The last joint of a robot wrist turns the tool. Its gear set and bearing need a sealed housing. Lengths run forward from the wrist body's flat front.

- 0 to 8 mm: a bearing carrier, 50 mm outside, already centred on the wrist.
- 8 to 14: the gear set's fixed ring, 50 mm outside, held by six M3 screws from behind on a 44 mm circle.
- 14 to 31.5: a turning cup, 36 mm outside.
- 34 to 42: a crossed roller bearing, 41 mm outside. A ring in front, whose rim reaches 1.85 mm back round the bearing, must clamp it even if its width varies.
- Four M4 screws on a 58.5 mm circle run from that ring into the wrist body. They stand 35 degrees to either side of the plane midway between the tines, clear of a bearing's seat in that body.
- The housing swings between tines 70 mm apart.
- A gauge sets the joint to zero. Its pin enters a 3 mm hole in the housing's rim, 4 mm deep, at 35 mm and midway between the tines.
- Load: 23 N m on the fixed ring, 17 N m of tilt on the bearing.
- Grease stays in, paint mist out. 200 a year.

All the seats share one axis, so the housing is turned from 6061 bar and drilled afterwards.

The outside is 67 mm, which leaves 1.5 mm to each tine. The M4 holes then have 2 mm of wall outside them and 2 mm to the 50 mm bore.

That bore runs over both the bearing carrier and the fixed ring, so the carrier centres the housing and the ring in one go. Behind its shoulder at 14 mm the bore narrows to 37 mm, 0.5 mm clear of the cup, and the shoulder takes the six M3 threads.

The bearing seat is 41 mm with its floor at 34. The housing stops at 40, so the bearing stands out by 2 mm and the clamp ring meets it first. The ring's rim takes up 1.85 mm of that, so the bearing may be at most 0.15 mm narrow before the rim meets the housing instead. The seat's depth of 6 mm is therefore turned to +0/-0.05 mm, which keeps that gap for the bearing.

A small O-ring groove at each end seals the joints. Two M5 plugs opposite each other let grease in and air out.

The model, in build123d:

```python
"""Twist housing."""

import math
from typing import NamedTuple
from build123d import *

DRAFT = 1.2  # degrees, from the parting
LEAD = 0.5  # lead-in chamfer
PITCH = {3: 0.5, 4: 0.7, 5: 0.8, 6: 1, 8: 1.25, 10: 1.5, 12: 1.75}
CLEAR = {3: 3.4, 4: 4.5, 5: 5.5, 6: 6.6, 8: 9, 10: 11, 12: 13.5}
SPOT = {3: 6, 4: 8, 5: 10, 6: 12, 8: 16, 10: 20, 12: 20}  # counterbores and spot faces
RIGHT = (1, 0, 0)
FRONT = (0, 1, 0)
BACK = (0, -1, 0)
UP = (0, 0, 1)
DOWN = (0, 0, -1)


def facing(at, way, turn=0):
    """The place at a point whose z looks along way, turned about it by so many degrees."""
    across = FRONT if abs(Vector(way).X) > 0.99 else Vector(RIGHT) - Vector(way) * Vector(way).X
    return Plane(at, across, way).location * Rot(0, 0, turn)


def ring(place, pcd, count, start=0):
    """Points on a bolt circle."""
    return [(place * Rot(0, 0, start + 360 * k / count) * Pos(pcd / 2, 0, 0)).position for k in range(count)]


class Screws(NamedTuple):
    """A set of like screws. Points lie on the face where the thread starts; the heads bear grip further along way."""
    size: int
    length: float
    grip: float
    points: list
    way: tuple  # one direction, or a list with one for each point
    kind: str = "ISO4762"

    @property
    def depth(self):
        return math.ceil(2 * (self.length - self.grip + 1.5 * PITCH[self.size])) / 2

    def holes(self, piece=Location()):
        ways = self.way if isinstance(self.way, list) else [self.way] * len(self.points)
        return [piece.inverse() * facing(point, way) for point, way in zip(self.points, ways)]

    def seats(self, piece=Location()):
        return [hole * Pos(0, 0, self.grip) for hole in self.holes(piece)]

    def threads(self, piece, depth=None):
        return [thread(self.size, hole.position, (hole * Pos(0, 0, -(depth or self.depth))).position) for hole in self.holes(piece)]


def on_rim(place, d, turn=0):
    """The place on a rim of diameter d whose z looks outward."""
    return place * Rot(0, 0, turn) * facing((d / 2, 0, 0), RIGHT)


def slant(length):
    """What draft takes off over a length."""
    return length * math.tan(math.radians(DRAFT))


def thread(size, start, end, male=False, pitch=None):
    return {"male": male, "d": size, "pitch": pitch or PITCH[size], "from": [round(v, 3) for v in start], "to": [round(v, 3) for v in end]}


SHOULDER_Y, SHOULDER_Z = 150, 450
UPPER_ARM = 570


class Wave(NamedTuple):
    """A strain wave component set. The circular spline seats on z = 0, and the cup hangs below."""
    name: str
    d: float
    pcd: float
    screws: int
    pitch_d: float
    cup: float
    boss: float
    boss_t: float
    boss_pcd: float
    dowel_pcd: float
    shaft: float
    grams: int


WAVE_14 = Wave("strain wave reducer, size 14 cup set with cross-drilled inward hub, 80 to 1, 7.8 N m", 50, 44, 6, 35.6, 17.5, 23, 3, 17, 18.5, 6, 90)
WAVE_W = 6
TWIST_BEARING = (25, 41, 8)


def gland(d, cord):
    """The step at a bore's mouth in which a spigot's O-ring is squeezed."""
    return d + 1.6 * cord, 1.3 * cord


def face_gland(bore, cord, room=2.2):
    """The recess in which an O-ring is squeezed between two faces; round a spigot it needs more room."""
    return bore + room * cord, 0.75 * cord


BASE_D = 308
FOOT_H = 20
DISC_D = 310
SHOULDER_BARREL_D = 194
ARM_FACE = 100


def on_shoulder(x, way=RIGHT):
    return facing((x, SHOULDER_Y, SHOULDER_Z), way)


ARM_HUBS = (176, 148)
CARRIERS_AT = [facing((ARM_FACE, 0, z), RIGHT) for z in (0, UPPER_ARM)]
ELBOW_BARREL_D = 150


def on_elbow(x, way=RIGHT):
    return facing((x, 0, 0), way)


NOSE_COLLAR = (107, 44)
NOSE_L = 260
HUB_COLLAR = (90, 14, 32)
FORK_H = 103
WRIST_D = 76
WRIST_FACE = 38
TWIST_AT = facing((0, WRIST_FACE, 0), FRONT)
TWIST_D = 67
TWIST_L = 42
CARTRIDGE_T = 8
TWIST_PILOT, TWIST_RING_STEP = 2, (48, 3)  # how far the bearing stands out, to centre the clamp ring; that ring's boss, and how far before the bearing its screws' heads bear
NOSE_RING, FLANGE_RING = (WAVE_14.d, 1), (TWIST_BEARING[1], 1)
TWIST_WAVE_AT = facing((0, WRIST_FACE + CARTRIDGE_T + WAVE_W, 0), BACK)
TWIST_SPLINE_SCREWS = Screws(3, 20, CARTRIDGE_T + WAVE_W, ring(TWIST_WAVE_AT, WAVE_14.pcd, WAVE_14.screws), BACK)
TWIST_SCREWS = Screws(4, 55, TWIST_L + TWIST_RING_STEP[1], [point for turn in (55, 125) for point in ring(TWIST_AT, 58.5, 2, turn)], FRONT)  # clear of a bearing's seat in the wrist body
TWIST_PLUGS, TWIST_WAY = Screws(5, 5, -0.3, ring(TWIST_AT * Pos(0, 0, 24), TWIST_D, 2, 90), [DOWN, UP], "ISO4026"), 17
TOOL_D = 50
ZERO_HOLE = (3, 4)
ZERO_HOLES = {
    "Base": [on_rim(Pos(0, 0, 192), BASE_D - 2 * slant(192 - FOOT_H), 135)],
    "Turret": [on_rim(Pos(0, 0, 210), DISC_D, 135), on_rim(on_shoulder(52), SHOULDER_BARREL_D - 2 * slant(52))],
    "Upper arm": [on_rim(place * Pos(0, 0, 8), d, turn) for place, d, turn in zip(CARRIERS_AT, ARM_HUBS, (0, -10))],
    "Elbow housing": [on_rim(on_elbow(45), ELBOW_BARREL_D - 2 * slant(45), -10)],
    "Roll housing": [on_rim(Pos(0, 0, NOSE_L - 18), NOSE_COLLAR[0], 90)],
    "Roll hub": [on_rim(Pos(0, 0, 22), HUB_COLLAR[0], 90)],
    "Forearm": [Pos(44, 0, FORK_H / 2 - 1)],
    "Wrist body": [Pos(22, 0, WRIST_D / 2)],
    "Twist housing": [on_rim(Pos(0, 0, 35), TWIST_D, 90)],
    "Tool flange": [on_rim(Pos(0, 0, -5), TOOL_D, 90)],
}


def outline(corners):
    """A polygon; a corner's third number rounds it, or chamfers it if it is negative."""
    with BuildSketch() as sketch:
        Polygon(*[corner[:2] for corner in corners], align=None)
        for x, y, size in (corner for corner in corners if len(corner) > 2):
            vertex = sketch.vertices().sort_by_distance((x, y, 0))[0]
            fillet(vertex, size) if size > 0 else chamfer(vertex, -size)
    return sketch.face() if sketch.face().normal_at().Z > 0 else -sketch.face()


def section(profile):
    """The half section of a round piece, from corners (radius, z)."""
    return Plane.XZ * outline(profile)


def spun(profile, place=Location()):
    with BuildPart() as part:
        revolve(section(profile), Axis.Z)
    return place * part.part


def drill_depth(screws):
    return screws.depth + 2 * PITCH[screws.size]


class Cut(BasePartObject):
    """Takes a round feature, given by its half section, out of the piece at each place."""

    def __init__(self, profile, places):
        tool = spun(profile).solid()
        super().__init__(Part([tool.moved(place) for place in places]), mode=Mode.SUBTRACT)


class Drilled(Cut):
    """Plain holes, depth under each place and above over it; they end flat, or in the drill's point."""

    def __init__(self, d, depth, places, above=0, point=False):
        super().__init__([(0, above), (d / 2, above), (d / 2, -depth), (0, -depth - point * d / 2 * math.tan(math.radians(31)))], places)


class Tapped(Cut):
    """The tapped holes of a set of screws: blind, with the drill's run-on and point, or through a wall. run drills on, to make a way for grease."""

    def __init__(self, screws, piece=Location(), through=0, run=0):
        r, core, deep = screws.size / 2, (screws.size - PITCH[screws.size]) / 2, run or drill_depth(screws)
        blind = [(r, -screws.depth), (core, -screws.depth), (core, -deep), (0, -deep - core * math.tan(math.radians(20)))]
        super().__init__([(0, 0.5), (r, 0.5), *([(r, -through), (0, -through)] if through else blind)], screws.holes(piece))


class Cleared(Cut):
    """The clearance holes of a set of screws; sunk counterbores or spot-faces them from so far above the heads' seats."""

    def __init__(self, screws, piece=Location(), sunk=0):
        r, low = CLEAR[screws.size] / 2, -screws.grip - 0.5
        if screws.kind == "ISO10642":
            head = 1.12 * screws.size
            mouth = [(0, sunk + 1), (head + sunk + 1, sunk + 1), (r, r - head)]
            low -= 1
        else:
            mouth = [(0, sunk), (SPOT[screws.size] / 2, sunk), (SPOT[screws.size] / 2, 0), (r, 0)] if sunk else [(0, 0.5), (r, 0.5)]
        super().__init__([*mouth, (r, low), (0, low)], screws.seats(piece))


class Zeroed(Drilled):
    """The holes in a piece for the pins of the gauge that sets a joint to zero."""

    def __init__(self, name):
        super().__init__(*ZERO_HOLE, ZERO_HOLES[name], above=1)


def twist_housing_profile():
    """The bearing stands out of its front, so that the clamp ring bears on the bearing even if that is up to 0.15 narrow."""
    r, seat, bearing, floor, end = TWIST_D / 2, WAVE_14.d / 2, TWIST_BEARING[1] / 2, TWIST_L - TWIST_BEARING[2], TWIST_L - TWIST_PILOT
    (back, back_depth), (front, front_depth) = face_gland(*NOSE_RING, room=2.6), gland(*FLANGE_RING)
    return [(seat, back_depth), (back / 2, back_depth), (back / 2, 0), (r, 0, -LEAD), (r, end, -LEAD), (front / 2, end), (front / 2, end - front_depth), (bearing, end - front_depth), (bearing, floor),
            (18.5, floor), (18.5, CARTRIDGE_T + WAVE_W), (seat, CARTRIDGE_T + WAVE_W)]


with BuildPart() as housing:
    revolve(section(twist_housing_profile()), Axis.Z)
    Cleared(TWIST_SCREWS, TWIST_AT)
    Tapped(TWIST_SPLINE_SCREWS, TWIST_AT)
    Tapped(TWIST_PLUGS, TWIST_AT, run=TWIST_WAY)
    Zeroed("Twist housing")

result = housing.part
```
